We need a top plate that keeps walls away from the four propellers of a small quadcopter and carries its camera.

Measure from the plate's centre, X forward. The propellers are 38.1 mm across, at (±23.7, ±23.7), and their high edges rise 0.5 mm above the plate's underside. Four posts with M2 threads support the plate, 31.8 mm out on the axes. The camera's holder stands on top. Its three pilot holes, for 1.7 mm screws from below, lie at (14.1, 0) and (0, ±14.1). The camera's plug, 6 × 2.8 mm, has to pass down near the centre.

Someone may press on the outer edge with 20 N. The aircraft may be 105 mm wide at most. Quantity is 3,000 a year, from a circuit-board shop that can't cut carbon fibre, and there is no money for a mould.

With no mould and no carbon, a flat plate routed from 1.6 mm FR4 suits this shop.

The blades rise into the plate's plane, so each gets a full ring. A 40.6 mm bore leaves 1.25 mm round the propeller. The outside is 46.6 mm, just under the 47.4 mm between neighbouring axes, and the plate comes out 94.0 mm wide. Necks with 8 mm blends join the rings and hold the post holes.

The plug passes through an 18 mm square window, turned by 45°. That leaves 4.2 mm between window and bores; unturned, its corners would leave about 1 mm. A fourth camera hole completes the pattern.

Four slots of 10.8 × 2.2 mm save about 0.3 g and leave strips 2.3 mm wide beside the bores. I estimate that a ring bears 36 N at its rim, which a sample must prove.

The model, in CadQuery:

```python
"""Guard plate."""

import math
import cadquery as cq

CORNERS = [(1, -1), (-1, -1), (-1, 1), (1, 1)]  # front right, rear right, rear left, front left
WHEELBASE = 67
MOTOR_XY = WHEELBASE / 2 / math.sqrt(2)
POST_R = 45 / math.sqrt(2)  # the posts stand on a 45 square, turned 45 degrees
STACK_PITCH = 20  # the 20 x 20 M2 pattern of mini flight stacks
CUP_SCREW_R = STACK_PITCH / math.sqrt(2)  # the same pattern, turned 45 degrees
M2_CLEAR = 2.2
PLATE_T = 1.6
RING_OD, RING_ID, RING_BLEND = 46.6, 40.6, 8
WEB_SLOT_FROM, WEB_SLOT_TO, WEB_SLOT_W = 17.2, 28, 2.2
WINDOW_W, WINDOW_R = 18, 1.6
CUP_HOLE_D = 1.9
MOTOR_AT = [(sx * MOTOR_XY, sy * MOTOR_XY) for sx, sy in CORNERS]

# outline: four ring arcs joined by tangent blend arcs
blend = MOTOR_XY + math.sqrt((RING_OD / 2 + RING_BLEND) ** 2 - MOTOR_XY ** 2)
reach = blend - (blend - MOTOR_XY) * RING_BLEND / (RING_OD / 2 + RING_BLEND)
side = MOTOR_XY * RING_BLEND / (RING_OD / 2 + RING_BLEND)
waist = blend - RING_BLEND
far = MOTOR_XY + RING_OD / 2 / math.sqrt(2)

window = (
    cq.Workplane("XY")
    .box(WINDOW_W, WINDOW_W, PLATE_T, centered=(True, True, False))
    .edges("|Z")
    .fillet(WINDOW_R)
    .rotate((0, 0, 0), (0, 0, 1), 45)
)

plate = (
    cq.Workplane("XY")
    .moveTo(reach, -side)
    .threePointArc((waist, 0), (reach, side))
    .threePointArc((far, far), (side, reach))
    .threePointArc((0, waist), (-side, reach))
    .threePointArc((-far, far), (-reach, side))
    .threePointArc((-waist, 0), (-reach, -side))
    .threePointArc((-far, -far), (-side, -reach))
    .threePointArc((0, -waist), (side, -reach))
    .threePointArc((far, -far), (reach, -side))
    .close()
    .extrude(PLATE_T)
    .pushPoints(MOTOR_AT)
    .circle(RING_ID / 2)
    .cutBlind(PLATE_T)
    .cut(window)
    .polarArray((WEB_SLOT_FROM + WEB_SLOT_TO) / 2, 0, 360, 4)
    .slot2D(WEB_SLOT_TO - WEB_SLOT_FROM, WEB_SLOT_W)
    .cutBlind(PLATE_T)
    .polarArray(POST_R, 0, 360, 4)
    .circle(M2_CLEAR / 2)
    .cutBlind(PLATE_T)
    .polarArray(CUP_SCREW_R, 0, 360, 4)
    .circle(CUP_HOLE_D / 2)
    .cutBlind(PLATE_T)
)

result = plate
```
